A folding wheel cage springs open along an 8 mm stainless rod, and something has to hold its end buffer at the right height. That is this part. We need 120 a year, two for each probe.

Datum is the flat face of the hub that the rod stands in. The buffer is a soft polyurethane ring, 18 mm outside, stretched onto the rod, with its lower face 24.85 mm above the datum. Each millimetre of error there changes the cage's open span by about 1 mm.

At rest the buffer pushes down with 31 N. If the cage is let go when shut, the springs bring about 3 J to it.

A 2.5 mm sensor lead coils round the same space between 13 and 20 mm up, with an inside radius of 12.75 mm. It moves as the cage folds and must not be chafed. It comes up through the hub's face 11 mm from the rod's axis, in a rubber grommet that is 9 mm across there. The part goes on over the rod's free end. Water and silt get in.

This is a spacer in compression, so a plain turned piece does it. Acetal suits the wet and is smooth against the lead that moves round it.

The length is 24.85 mm, from the hub's face to the buffer. The bore is 8.3 mm, so it slides freely down the 8 mm rod even with some silt on it. The stem is 12 mm across: 31 N on the 40 mm² of its chamfered foot is about 0.8 MPa, and 6.7 mm stays free between it and the coiled lead. The grommet is closer: its edge is 6.5 mm from the axis, so the foot clears it by 0.5 mm, less up to 0.15 mm of play on the rod, and a stem as wide as the head would sit on it.

A cage let go when shut loads the stem far more. If the buffer, 16 mm long and 204 mm² in section, takes all 3 J at a modulus of about 30 MPa, it gives 380 N/mm and the blow peaks near 1.5 kN. That is about 38 MPa on the foot, and acetal yields at about 65.

At the top a head of 14 mm, 3 mm thick, gives the soft buffer nearly 80 mm² to land on inside its chamfers, against 40 on the stem alone. Even the head stays well inside the coil. The ends of the bore and the outer edges at both ends are chamfered 0.3 mm. Stem and bore are cut from rod in one chucking, and the head is faced to length after parting.

The model, in build123d:

```python
"""Stop sleeve."""

import math
from build123d import *

LEAD_IN = 0.3  # chamfer of the edges at both ends
HUB_L = 19
STAR_T = 10
CROWN_Z = HUB_L + STAR_T
PIVOT_R, LINK_L, KNEE_R = 21, 53, 59.5
LINK_ANGLE = math.degrees(math.asin((KNEE_R - PIVOT_R) / LINK_L))
PIVOT_Z = HUB_L + STAR_T / 2
KNEE_Z = PIVOT_Z + LINK_L * math.cos(math.radians(LINK_ANGLE))
SLIDER_Z = 2 * KNEE_Z - PIVOT_Z
SLEEVE_D, SLEEVE_BORE, SLEEVE_HEAD_D, SLEEVE_HEAD_L = 12, 8.3, 14, 3
BUFFER_L = 16
SHOULDER_L = 8
CUSHION_T = 10
GUIDE_HEAD_L = 4
BOSS_L = SHOULDER_L + CUSHION_T
SLIDER_UNDER = SLIDER_Z - STAR_T / 2
BUFFER_Z = SLIDER_UNDER - BOSS_L - GUIDE_HEAD_L - BUFFER_L
SLEEVE_L = BUFFER_Z - CROWN_Z


def broken(points):
    """A closed outline of (r, z) or (r, z, chamfer) corners, with the chamfers cut."""
    out = []
    for before, (r, z, *cut), after in zip(points[-1:] + points[:-1], points, points[1:] + points[:1]):
        for other in (before, after) if cut else ():
            share = cut[0] / math.dist((r, z), other[:2])
            out.append((r + (other[0] - r) * share, z + (other[1] - z) * share))
        out += [] if cut else [(r, z)]
    return out


def half_section(points):
    with BuildSketch(Plane.XZ) as section:
        Polygon(*broken(points), align=None)
    return section.sketch


SLEEVE = [(SLEEVE_BORE / 2, 0, LEAD_IN), (SLEEVE_D / 2, 0, LEAD_IN), (SLEEVE_D / 2, SLEEVE_L - SLEEVE_HEAD_L), (SLEEVE_HEAD_D / 2, SLEEVE_L - SLEEVE_HEAD_L),
          (SLEEVE_HEAD_D / 2, SLEEVE_L, LEAD_IN), (SLEEVE_BORE / 2, SLEEVE_L, LEAD_IN)]
points = SLEEVE

with BuildPart() as piece:
    revolve(half_section(points), Axis.Z)

result = piece.part
```
